Inside the gland of an industrial plug, something has to hold the cable's jacket so that no pull or twist reaches the terminals. That is this part's job. Sizes are in mm from its seat on a rubber flange, toward the cable end.

- Neck: bore 41.6, with 36 saw teeth cut 0.8 deep to a radius of 21.7, starting at the seat.
- Gland cap: a 30° cone, 38.2 across at 33.4 and narrowing outward. Screwing the cap up brings it 10 closer.
- Ratchet: four pawls on the cap, in front of its cone, click over the neck's teeth. They stand 38.6 across inside, each bends in by about 0.8, and they reach down to 19.6, or to 9.6 with the cap screwed up.
- A rubber sleeve round the cable needs 27 of width up to 21.5.
- Cables: 11.5 to 21 across, rubber jacket.
- Holds 100 N of pull, and does not let the cable turn.
- Opens again when the cap is undone.
- Yearly need: 200,000.

The cone can only push inward, so the part must spring open by itself. I make it a ring with six fingers, moulded in one piece of PA6 V0, which is flexible enough to bend and return.

The teeth stand 21.4 mm apart when open, which passes the largest cable. Ten millimetres of cap travel on a 30° cone move the knuckles in by a little over 5 mm, and the teeth close to about 10 mm. The fingers are 2.6 mm thick and bend over about 28 mm, so the root strain is about 1.5 x 2.6 x 5.4 / 27.7² = 2.7%.

The fingers narrow from 11 mm at the root to 4.6 mm at the jaw, so they do not meet when closed. Their insides are flat, formed by a six-sided core. A knuckle of 3 mm radius keeps a round face on the cone throughout the swing.

The ring is 7 mm high. Teeth round its lowest 3 mm engage the neck and stop it turning.

The model, in build123d:

```python
"""Cable clamp."""

from math import cos, radians, sin, tan
from build123d import *

PLAY = 0.2
DRAFT = 0.6
SLOPE = tan(radians(DRAFT))
NECK_R = 23.5
NECK_BORE_R = 20.8
SEAL_AT = 69.5
CAP_AT = 90.5
CONE_FROM = 14.8
CONE_R = 19.1
CONE_ANGLE = 30
CONE_SLOPE = tan(radians(CONE_ANGLE))
RATCHET_TEETH, RATCHET_R, RATCHET_DEPTH = 36, 21.7, 0.8
RATCHET_FLANK = 1.6  # degrees; the steep flank rises at 53, so a firm hand can undo the cap
FLANGE_T = 2
BEAD_R = 1
SEAL_SQUEEZE = 0.6
CLAMP_RING_T, CLAMP_BORE_R, CLAMP_KEY_T = 7, 16.8, 3
FINGERS = 6
FINGER_T = 2.6
FINGER_W = 9
ROOT_R = 18.2
ROOT_W = 11
JAW_R, JAW_W, KNUCKLE_R, TOOTH_R, TOOTH_STEP, HEEL_R = 17.9, 4.6, 3, 10.7, 0.4, 12.2
CLAMP_AT = SEAL_AT + BEAD_R + FLANGE_T - SEAL_SQUEEZE  # drawn squeezed
KNUCKLE_REACH = JAW_R - KNUCKLE_R + KNUCKLE_R / cos(radians(CONE_ANGLE))
KNUCKLE_AT = CAP_AT + CONE_FROM + (CONE_R - KNUCKLE_REACH) / CONE_SLOPE - CLAMP_AT  # the cone just touches it
JAW_AT, TOOTH_AT, HEEL_AT = KNUCKLE_AT + 1, KNUCKLE_AT + 3, KNUCKLE_AT + 7


def polar(r, angle):
    return r * cos(radians(angle)), r * sin(radians(angle))


def around(plane, count, start=0):
    """Copies of a plane, turned evenly about the axis."""
    return [plane.rotated((0, 0, start + k * 360 / count)) for k in range(count)]


def saw_teeth(r):
    """Corners of the ratchet's teeth, which reach out to r: inner, outer, inner and so on, the gentle flank first."""
    step = 360 / RATCHET_TEETH
    return [corner for k in range(RATCHET_TEETH)
            for corner in (polar(r - RATCHET_DEPTH, (k - 0.5) * step), polar(r, (k + 0.5) * step - RATCHET_FLANK))]


def clamp_bore():
    """The inside of the clamp as far as the second tooth's edge, with a flat under each finger."""
    flat = ROOT_R - FINGER_T
    with BuildPart() as bore:
        with BuildSketch():
            RegularPolygon(flat + CLAMP_RING_T * SLOPE, FINGERS, major_radius=False, rotation=180 / FINGERS)
        extrude(amount=TOOTH_AT, taper=DRAFT)
        with BuildSketch(Plane.XZ):
            Polygon((0, 0), (CLAMP_BORE_R, 0), (CLAMP_BORE_R - JAW_AT * SLOPE, JAW_AT - 3), (flat - 2, JAW_AT),
                    (TOOTH_R + TOOTH_STEP, JAW_AT), (TOOTH_R + TOOTH_STEP, TOOTH_AT), (0, TOOTH_AT), align=None)
        revolve(mode=Mode.INTERSECT)
    return bore.part


rim = NECK_BORE_R - PLAY
widths = [(ROOT_W, CLAMP_RING_T), (FINGER_W, KNUCKLE_AT - KNUCKLE_R), (JAW_W, KNUCKLE_AT), (JAW_W - PLAY, HEEL_AT)]
with BuildPart() as clamp:
    # A tube that ends in a two-toothed jaw, with a round knuckle for the cone to bear on
    with BuildSketch(Plane.XZ):
        with BuildLine():
            knuckle = CenterArc((JAW_R - KNUCKLE_R, KNUCKLE_AT), KNUCKLE_R, 0, 45)
            Polyline(knuckle @ 0, (ROOT_R, CLAMP_RING_T), (rim - PLAY / 2, CLAMP_RING_T), (rim, 0), (TOOTH_R, 0),
                     (TOOTH_R, TOOTH_AT), (HEEL_R, HEEL_AT), (HEEL_R + 1, HEEL_AT), knuckle @ 1)
        make_face()
    revolve()
    add(clamp_bore(), mode=Mode.SUBTRACT)

    # Above the ring only the fingers are left
    with BuildPart(mode=Mode.INTERSECT):
        Cylinder(NECK_R, 2 * CLAMP_RING_T)
        with BuildSketch(*[plane.offset(TOOTH_R - 1) for plane in around(Plane.YZ, FINGERS)]):
            Polygon(*[(w / 2, z) for w, z in widths], *[(-w / 2, z) for w, z in reversed(widths)], align=None)
        extrude(amount=TOOTH_R)

    # Teeth that key it in the neck
    with BuildSketch():
        Polygon(*saw_teeth(RATCHET_R - PLAY), align=None)
        Circle(ROOT_R, mode=Mode.SUBTRACT)
    extrude(amount=CLAMP_KEY_T)

result = clamp.part
```
